Two of these stand upright on a racing quadcopter's hub, 40 mm apart, and hold the cameras. Datum: middle of the foot on the hub's top face, y forward, z up.

The hub is 7.6 mm thick, with a battery beneath. It has slots 2.15 × 6.65 mm at y = ±21.75, and an M3 screw standing 4.4 mm proud at y = 0. Below z = 25.4, propellers sweep past y = ±30.

M3 screws hold one cross-bar at (−17.5, 31.7) and another that slides from 7 to 38.5 mm from it, 40° above level and forward. A 120 g camera on the bars pulls 8.3 N, looking up along that slope.

A tilting plate turns at (36, 36.8) on 4.7 × 1.6 mm necks. Its hooked ears, 1.6 mm thick, enter only with it level, reaching 5 mm aft. Pilots read 20° to 50° here. Pass motor leads and a 1/4-36 antenna socket. Cheap; 2,000 a year.

The hub's slots call for 2 mm sheet. It is carbon-epoxy: phenolic laminate is cheaper, but brittle, and breaks in bending at about 100 MPa against 500, too little for a racer's crashes. Drilling and routing it flat keeps it cheap, and one symmetrical-faced piece serves both sides.

Two tabs, 7.4 mm deep, locate it and stop 0.2 mm short of the battery. The screw enters a T-slot that holds a plain M3 nut by its flats, on ledges 2 mm high. At 0.2 N m it pulls 333 N, which is 70 MPa on two 1.2 × 2 mm ledges, so it is tightened no further.

The foot is 50 mm long, 5 mm short of the propellers' sweep at each end. Above it a nose reaches forward to the tilt axis, its underside at z = 32. The back edge slopes at 40° to carry the camera, beside a 3.1 mm slot for the sliding bar.

The keyhole is 5 mm round, with a 2 mm slot reaching 6 mm aft. A 36 × 20 mm window passes the leads and leaves 7 mm legs. A 6.5 mm hole takes the antenna, and four holes mark the angles.

CAD program (FreeCAD, mm):

```python
"""Side plate, drawn flat from the brief's datum: x is forward (the brief's y), y is up (its z), and z is the thickness."""

import math
import FreeCAD as App
import Part
from FreeCAD import Vector

ARM_T = 4.0  # the hub's middle layer, between its top and bottom plates
TOP_T = 1.6
BOTTOM_T = 2.0
SIDE_T = 2.0
PLAY = 0.15  # of a tab or nut in its slot
RELIEF_D = 1.2  # round corner reliefs, which let a square edge seat in a routed corner
M3_HOLE = 3.2  # ISO 273, fine series
M3_SLOT = 3.1
NUT_AF = 5.5
NUT_H = 2.4
FOOT_L = 50.0
TAB_L = 6.5
TAB_DEPTH = TOP_T + ARM_T + BOTTOM_T - 0.2  # locates all three layers of the hub, and stops short of the battery
TAB_CHAMFER = 0.6
BACK_ANGLE, BACK_START = 40.0, 30.5
FRONT_LEAN = 20.0
NOSE_Z, NOSE_TIP = 32.0, 47.0
HEEL_R, PEAK_R, NOSE_R, THROAT_R = 12.0, 3.5, 4.0, 3.0
WINDOW_L, WINDOW_H, RAIL_H, WINDOW_R = 36.0, 20.0, 8.0, 2.0
NUT_SEAT = 2.0
NUT_SLOT_W, NUT_SLOT_H = NUT_AF + PLAY, NUT_H + 0.6
LOWER_STANDOFF = Vector(-17.5, 31.7, 0)
SLOT_FROM, SLOT_TO = 7.0, 38.5  # up the back, from the lower standoff
ANTENNA_HOLE, ANTENNA_D = Vector(6.3, 34.0, 0), 6.5  # passes a standard 1/4-36 SMA socket
TIE_HOLE, TIE_D = Vector(12.7, 46.4, 0), 4.0
PIVOT = Vector(36.0, 36.8, 0)
PIVOT_D = 5.0
KEYWAY_W, KEYWAY_L = 2.0, 6.0  # aft from the pivot; passes the ear when the camera plate lies level
MARK_ANGLES, MARK_R, MARK_D = (20, 30, 40, 50), 24.5, 2.0


def polar(radius, angle, centre=Vector(0, 0, 0)):
    return centre + Vector(radius * math.cos(math.radians(angle)), radius * math.sin(math.radians(angle)), 0)


def up_the_back(distance):
    return polar(distance, BACK_ANGLE, LOWER_STANDOFF)


def corners_at(solid, points):
    """The upright edges at these points."""
    middles = [point + Vector(0, 0, SIDE_T / 2) for point in points]
    return [e for e in solid.Edges if any((e.CenterOfMass - middle).Length < 1e-4 for middle in middles)]


def prism(start, *steps):
    """A closed profile, as thick as the plate. A step is the next corner, or the middle and end of an arc."""
    edges, last = [], start
    for step in steps + (start,):
        if isinstance(step, tuple):
            middle, end = step
            edges.append(Part.Arc(last, middle, end).toShape())
        else:
            end = step
            edges.append(Part.LineSegment(last, end).toShape())
        last = end
    return Part.Face(Part.Wire(edges)).extrude(Vector(0, 0, SIDE_T))


MARKS = [polar(MARK_R, 90 + angle, PIVOT) for angle in MARK_ANGLES]


def side_outline():
    """The fin with its two tabs."""
    heel, throat, nose = Vector(-FOOT_L / 2, BACK_START, 0), Vector(FOOT_L / 2, NOSE_Z, 0), Vector(NOSE_TIP, NOSE_Z, 0)
    back = polar(1, BACK_ANGLE)
    front = polar(1, 90 + FRONT_LEAN)
    peak = heel + back * ((nose - heel).cross(front).z / back.cross(front).z)
    outer, root = FOOT_L / 2, FOOT_L / 2 - TAB_L
    relief = RELIEF_D / 2  # at the tabs' roots
    fin = prism(
        Vector(root, 0, 0),
        (Vector(root + relief, -relief, 0), Vector(root, -RELIEF_D, 0)),
        Vector(root, -TAB_DEPTH + TAB_CHAMFER, 0),
        Vector(root + TAB_CHAMFER, -TAB_DEPTH, 0),
        Vector(outer - TAB_CHAMFER, -TAB_DEPTH, 0),
        Vector(outer, -TAB_DEPTH + TAB_CHAMFER, 0),
        throat,
        nose,
        peak,
        heel,
        Vector(-outer, -TAB_DEPTH + TAB_CHAMFER, 0),
        Vector(-outer + TAB_CHAMFER, -TAB_DEPTH, 0),
        Vector(-root - TAB_CHAMFER, -TAB_DEPTH, 0),
        Vector(-root, -TAB_DEPTH + TAB_CHAMFER, 0),
        Vector(-root, -RELIEF_D, 0),
        (Vector(-root - relief, -relief, 0), Vector(-root, 0, 0)),
    )
    for corner, radius in ((heel, HEEL_R), (peak, PEAK_R), (nose, NOSE_R), (throat, THROAT_R)):
        fin = fin.makeFillet(radius, corners_at(fin, [corner]))
    return fin


plate = side_outline()

# window and the upper standoff's slot
window = Part.makeBox(WINDOW_L, WINDOW_H, SIDE_T, Vector(-WINDOW_L / 2, RAIL_H, 0))
window = window.makeFillet(WINDOW_R, [e for e in window.Edges if abs(e.CenterOfMass.z - SIDE_T / 2) < 1e-4])
low, high = up_the_back(SLOT_FROM), up_the_back(SLOT_TO)
across = polar(M3_SLOT / 2, BACK_ANGLE + 90)
slot = prism(
    high - across,
    (polar(M3_SLOT / 2, BACK_ANGLE, high), high + across),
    low + across,
    (polar(-M3_SLOT / 2, BACK_ANGLE, low), low - across),
)

# keyhole for the camera plate's ear
mouth = math.sqrt((PIVOT_D / 2) ** 2 - (KEYWAY_W / 2) ** 2)
keyway_end = [PIVOT + Vector(-KEYWAY_L, side * KEYWAY_W / 2, 0) for side in (1, -1)]
keyhole = prism(
    PIVOT + Vector(-mouth, -KEYWAY_W / 2, 0),
    (PIVOT + Vector(PIVOT_D / 2, 0, 0), PIVOT + Vector(-mouth, KEYWAY_W / 2, 0)),
    *keyway_end,
)
keyhole = keyhole.makeFillet(RELIEF_D / 2, corners_at(keyhole, keyway_end))

nut_x, nut_top = NUT_SLOT_W / 2, NUT_SEAT + NUT_SLOT_H
nut_corners = [Vector(nut_x, nut_top, 0), Vector(-nut_x, nut_top, 0)]
t_slot = prism(
    Vector(-M3_SLOT / 2, 0, 0),
    Vector(M3_SLOT / 2, 0, 0),
    Vector(M3_SLOT / 2, NUT_SEAT, 0),
    Vector(nut_x, NUT_SEAT, 0),
    (Vector(nut_x + RELIEF_D / 2, NUT_SEAT + RELIEF_D / 2, 0), Vector(nut_x, NUT_SEAT + RELIEF_D, 0)),
    *nut_corners,
    Vector(-nut_x, NUT_SEAT + RELIEF_D, 0),
    (Vector(-nut_x - RELIEF_D / 2, NUT_SEAT + RELIEF_D / 2, 0), Vector(-nut_x, NUT_SEAT, 0)),
    Vector(-M3_SLOT / 2, NUT_SEAT, 0),
)
t_slot = t_slot.makeFillet(RELIEF_D / 2, corners_at(t_slot, nut_corners))

holes = []
for points, diameter in (([LOWER_STANDOFF], M3_HOLE), ([ANTENNA_HOLE], ANTENNA_D), ([TIE_HOLE], TIE_D), (MARKS, MARK_D)):
    holes += [Part.makeCylinder(diameter / 2, SIDE_T, point) for point in points]

result = plate.cut([window, slot, keyhole, t_slot] + holes)
Part.show(result)
```
